A drive unit hangs behind the 10 mm steel bulkhead of a ride-on car mover, and the bulkhead needs stiffening in front, at y = +140 and −140. Heights are from the floor, x forward from the bulkhead's front face.

The drive unit's flange covers z = 338 to 470 on the back. Tyre load (4.9 kN, 132 mm behind) and traction (2.6 kN at the floor, 414 mm below the middle of the flange's bolts) bend the bulkhead by 1.7 kN m, half of it at each stiffener. The bending fades to nothing near z = 660, where links hold the bulkhead. A 40 mm deep, 80 mm high tube crosses the front face with its top at z = 340; its corners are rounded to 10 mm. Bolt washers reach y = 122 on either side. A moving battery box passes at x = 70. We need 300 a year.

Each stiffener must carry 0.85 kN m where the flange sits, and very little higher up. A flat plate on edge does this with the least work: 10 mm S355, laser cut and welded to bulkhead and tube.

It is 40 mm deep, as deep as the tube, and leaves 30 mm to the battery box. A square foot would touch only the flat middle 20 mm of the tube's top, and the free edge, where the stress is highest, would end 10 mm above the rounded corner. So the front of the foot has a hollow of 10 mm radius that follows this corner down to z = 336, where the tip is still 2 mm wide; any lower it would thin out to nothing and burn away. The weld runs round the tip and fills the last 6 mm down to z = 330, so that it joins the free edge to the tube too. With 100 mm of the bulkhead acting as a flange, the section modulus at its free edge is about 6,300 mm³, so the stress is 0.85 kN m / 6,300 mm³ = 135 MPa, well under the 355 MPa yield.

The full depth runs to z = 500, 30 mm past the flange, so that the section doesn't change where the load enters. Above that the rib tapers to 20 mm at z = 590 and 12 mm at z = 700, following the bending as it fades. At 10 mm thick it stays 13 mm from the bolt washers, enough for a socket.

The part in CadQuery (millimetres):

```python
"""Bulkhead rib. Stands on the torsion tube, opposite the drive unit's flange.

Drawn with the bulkhead's front face at x = -266, the floor at z = 0 and the rib's own middle at y = 0.
"""

import cadquery as cq

LINK_FRONT = (-228, 600)
BULK_X = -266
BULK_T = 10
TORSION_TUBE = (40, 80)
TORSION_TOP = 340
TORSION_FRONT = BULK_X + TORSION_TUBE[0]
TORSION_CORNER = 10
FOOT_TIP = (TORSION_FRONT - 0.2 * TORSION_CORNER, TORSION_TOP - 0.4 * TORSION_CORNER)  # on the tube's rounded corner; the weld fills the 6 mm below
BULK_RIB_TOP = 700
FLANGE_TOP = 470


rib = (
    cq.Workplane("XZ")
    .moveTo(BULK_X, TORSION_TOP)
    .lineTo(TORSION_FRONT - TORSION_CORNER, TORSION_TOP)
    .tangentArcPoint(FOOT_TIP, relative=False)
    .lineTo(TORSION_FRONT, FOOT_TIP[1])
    .lineTo(TORSION_FRONT, FLANGE_TOP + 30)
    .lineTo(BULK_X + 20, LINK_FRONT[1] - 10)
    .lineTo(BULK_X + 12, BULK_RIB_TOP)
    .lineTo(BULK_X, BULK_RIB_TOP)
    .close()
    .extrude(BULK_T / 2, both=True)
)

result = rib
```
